- Draws the moving end of a cable chain along behind a gantry's beam.
- Datum: chain's middle line, the beam's back face, heights above the table.
- Beam: M4 threads at x ±18, height 115, in a flat upright face.
- Chain end: 58 mm wide, underside at height 100. Its two M4 screws are at x ±18, 175 mm behind the beam, with nuts below.
- Cables rise past the left side: x below −2 must be open from 100 to 155 mm behind the beam.
- Load about 10 N at the chain end, any direction, with starts and stops at up to 500 mm/s.
- 150 a year.

An upright face and a level one, 175 mm apart and lightly loaded, call for one bent sheet. I use 3 mm 5052-H32, which takes the 4 mm inside radius without cracking. Laser and press brake need no tool of their own, which suits 150 a year.

The upright flange is 27 mm high and takes the two beam screws. From it the arm runs 183 mm back, 58 mm wide like the chain end, with its top at height 100.

The cables need the left half, so a notch narrows the arm to 29 mm between 95 and 160 mm. Its front edge runs in at a slant, so the width changes gradually.

Upright load decides the thickness. 10 N bends the start of the waist with 10 × 80 / (29 × 3² / 6) = 18 MPa, and the bend at the beam with about 19 MPa. Both are far below what the sheet bears.

CAD program (build123d, mm):

```python
"""X chain arm.

x runs from the gantry's middle, so the chain's middle line lies at x = -140; y runs back from the beam's back face, z up from the table.
"""

from build123d import *

CLEAR = {2: 2.4, 3: 3.4, 4: 4.5, 5: 5.5, 6: 6.6}
CHAIN_R = 50
CHAIN_CHEEK = 4
CHAIN_W = {"x": 50, "y": 30}
CHAIN_END_L = 22
CHAIN_BASE_L = 15
CHAIN_SCREW_X = -15
CHAIN_SCREW_IN = 7
SHEET_T = 3
SHEET_R = 4
SHEET_CORNER = 3
X_CHAIN_X, X_CHAIN_PIN = -140, 190  # the moving end's pin, from the back of the beam
TRAY_TOP = 124
TRAY_SCREWS, X_ARM_SCREWS = ([(x, 0, 115) for x in xs] for xs in ((-90, 0, 90), (X_CHAIN_X - 18, X_CHAIN_X + 18)))
X_ARM_WAIST = (55, 95, 160)  # start of the slant, start and end of the waist; the cables come up on its left
UP = (0, 0, 1)
RIGHT = (1, 0, 0)
BACK = (0, 1, 0)
FRONT = (0, -1, 0)
BELOW = (Align.CENTER, Align.CENTER, Align.MAX)
CUT = Mode.SUBTRACT


def at(point, axis=UP):
    """A place whose z points along axis."""
    return Location(Plane(origin=point, x_dir=BACK if axis[0] else RIGHT, z_dir=axis))


def about(width, middle=0):
    return middle - width / 2, middle + width / 2


def holes(points, face, d, depth, lead_in=0):
    """Holes into a face that looks along face."""
    with Locations(*[at(p, face) for p in points]):
        Cylinder(d / 2, depth, align=BELOW, mode=CUT)
        if lead_in:
            Cone(d / 2, d / 2 + lead_in, lead_in, align=BELOW, mode=CUT)


def bent_sheet(xs, *line):
    """Sheet on the left of a line of y and z with square corners."""
    with BuildSketch(Plane.YZ.offset(xs[0])) as section:
        normals = [(Vector(b) - Vector(a)).normalized().rotate(Axis.Z, 90) * SHEET_T for a, b in zip(line, line[1:])]
        far = [Vector(p) + before + after for p, before, after in zip(line, [Vector(), *normals], [*normals, Vector()])]
        Polygon(*line, *[(p.X, p.Y) for p in reversed(far)], align=None)
        for outer, inner in zip(line[1:-1], far[1:-1]):
            fillet(section.vertices().sort_by_distance(inner)[0], SHEET_R)
            fillet(section.vertices().sort_by_distance(Vector(outer))[0], SHEET_R + SHEET_T)
    extrude(section.sketch, amount=xs[1] - xs[0])


def chain_screws(axis):
    return [(CHAIN_SCREW_X, y) for y in about(CHAIN_W[axis] - 2 * CHAIN_SCREW_IN)]


X_ARM_X, X_ARM_L = about(CHAIN_W["x"] + 2 * CHAIN_CHEEK, X_CHAIN_X), X_CHAIN_PIN - CHAIN_END_L + CHAIN_BASE_L
X_ARM_LINE = [(0, TRAY_TOP), (0, 2 * CHAIN_R - SHEET_T), (X_ARM_L, 2 * CHAIN_R - SHEET_T)]
X_ARM_NOTCH = [(X_ARM_X[0], X_ARM_WAIST[0]), (X_CHAIN_X, X_ARM_WAIST[1]), (X_CHAIN_X, X_ARM_WAIST[2]), (X_ARM_X[0], X_ARM_WAIST[2])]
X_ARM_HOLES = [(X_CHAIN_X + y, X_CHAIN_PIN + x, 2 * CHAIN_R) for x, y in chain_screws("x")]

with BuildPart() as part:
    bent_sheet(X_ARM_X, *X_ARM_LINE)
    with BuildSketch(Plane.XY.offset(2 * CHAIN_R)) as notch:
        Polygon(*X_ARM_NOTCH, align=None)
        fillet(notch.vertices().group_by(Axis.X)[-1], SHEET_CORNER)
    extrude(amount=-SHEET_T, mode=CUT)
    holes(X_ARM_SCREWS, FRONT, CLEAR[4], SHEET_T)
    holes(X_ARM_HOLES, UP, CLEAR[4], SHEET_T)

result = part.part
```
